Two shafts pass through the 2.5 mm steel wall of a weatherproof box on a line pole. We need the piece that seals them there.

Datum is the wall's outer face, outward positive.
- Shafts: 11.95 mm, each with an O-ring 9.5 x 1.5 in a 9.6 mm groove at 0. They are put in from outside.
- One slides 8 mm inward. The other turns; a clip at -12.2 and a pointer at +13.5 hold it endways against your part.
- The turning shaft has its bearings inside the box. The sliding one has only a bush 6 mm long, 48 mm outside the wall, so your part must steady it as well. Their axes may lie 1 mm off the centre of the 20 mm wall hole, and lean by half a degree.
- Room: 34 mm across outside, 32 mm inside.

Rain, -40 to +40 °C. 1,200 a year.

The turning shaft already has its bearings, so this piece must follow it and not guide it. The sliding one has only its short bush, and takes the sealing bore as its second bearing. An M18 x 1 shank in the 20 mm hole floats 1 mm each way; once the shaft has lined it up, a nut clamps it on a sealing washer. I turn it from brass, which cuts freely, doesn't rust and runs well on steel.

The sealing bore is 12.1 mm, from -12 to +4. The O-ring works between 0 and -8 and never leaves it. Play of 0.15 mm over 16 mm allows the half degree of lean. Further out the bore opens to 13 mm, so a leaning shaft stays free, and the 1.5 mm taper between the two leads the O-ring in.

The 30 mm flange has two flats, 27 mm apart, to hold it while the nut is tightened. From -12 to +13, the boss leaves 0.2 mm to the clip and 0.5 mm to the pointer.

CAD program (FreeCAD, mm):

```python
"""Seal boss."""

import FreeCAD as App
import Part
from FreeCAD import Vector

SIDES = (-1, 1)
BOSS_OUT = 13
BOSS_D = 18
BOSS_PITCH, BOSS_FLATS = 1, 27  # pitch, flats of the flange
BOSS_GASKET_T = 1.5
SEAL_BOSS_IN, SEAL_BOSS_LAND, SEAL_BOSS_PLAY, SEAL_BOSS_RELIEF = 12, 16, 0.1, 1
HALF_D = 12

d = BOSS_D
shaft = HALF_D
edge = 0.5
bore_edge = 0.8

land, bore, mouth = SEAL_BOSS_LAND - SEAL_BOSS_IN, (shaft + SEAL_BOSS_PLAY) / 2, (shaft + SEAL_BOSS_RELIEF) / 2
shank = d / 2
relief = (d - 1.6 * BOSS_PITCH) / 2
flange = (BOSS_FLATS + 3) / 2

# z = 0 is the outer face of the wall; the shank is threaded up to a relief under the flange.
# A half section (radius, z) to revolve about Z.
points = [
    (bore + bore_edge, -SEAL_BOSS_IN),
    (shank - edge, -SEAL_BOSS_IN),
    (shank, -SEAL_BOSS_IN + edge),
    (shank, -BOSS_GASKET_T),
    (relief, -BOSS_GASKET_T),
    (relief, BOSS_GASKET_T),
    (flange, BOSS_GASKET_T),
    (flange, BOSS_OUT - edge),
    (flange - edge, BOSS_OUT),
    (bore + bore_edge, BOSS_OUT),
    (mouth, BOSS_OUT - (bore + bore_edge - mouth)),
    (mouth, land + 1.5),
    (bore, land),
    (bore, -SEAL_BOSS_IN + bore_edge),
]
section = Part.Face(Part.makePolygon([Vector(r, 0, z) for r, z in points + points[:1]]))
boss = section.revolve(Vector(0, 0, 0), Vector(0, 0, 1), 360)

# Two flats that face x, on the flange
size = 2 * flange
for s in SIDES:
    corner = Vector(s * (BOSS_FLATS + size) / 2 - size / 2, -size / 2, BOSS_GASKET_T)
    boss = boss.cut(Part.makeBox(size, size, BOSS_OUT, corner))

result = boss
Part.show(result)
```
